The heated chamber of a CO2 incubator, with a floor of 1.5 mm 304L sheet, needs two rear supports, centred 213 mm to each side of its centre line and 480 mm behind the face of the frame that holds its front. Each bridges the 28 mm from the floor's underside to a painted steel bearer, whose top runs from 205 to 225 mm off the centre line, and passes a 24 mm hole in a foil heater and a 26 mm hole in glass wool; the floor is flat only to 222 mm off the centre line. If the two carried the whole loaded chamber, 77 kg, each would take 380 N, and as the floor warms from 25 to 145 °C it moves about 1 mm along the bearer, which should receive little heat; 2,000 are needed a year.

The leg must carry 380 N and lead little heat into the bearer. Strength is the easy half: 304L tube, 16 mm across with a 1.5 mm wall, has 68 mm² of metal, so the stress is 380/68 = 5.6 MPa.

Heat decides the section. With the bearer at room temperature the tube passes at most 16 W/m K x 68 mm² x 120 K / 28 mm = 4.7 W. A solid bar of the same diameter has 201 mm² and would pass 14 W.

At 16 mm across, the leg's outer edge lies 221 mm off the centre line, so its whole end meets the flat of the floor. It also stays 4 mm clear of the heater and 5 mm clear of the wool.

The tube is sawn to 28 mm and welded to the floor, which is the same steel. Its lower end is left loose, so it can slide as the chamber grows.

The part in FreeCAD (millimetres):

```python
"""Chamber leg."""

import FreeCAD as App
import Part
from FreeCAD import Vector

T = 1.5
FOIL = 1
BOARD = 25
LEG_D = 16
LEG_H = FOIL + BOARD + 2

outer = LEG_D
bore = LEG_D - 2 * T
length = LEG_H

ring = Part.makeCylinder(outer / 2, length)
ring = ring.cut(Part.makeCylinder(bore / 2, length + 2, Vector(0, 0, -1)))

result = ring
Part.show(result)
```
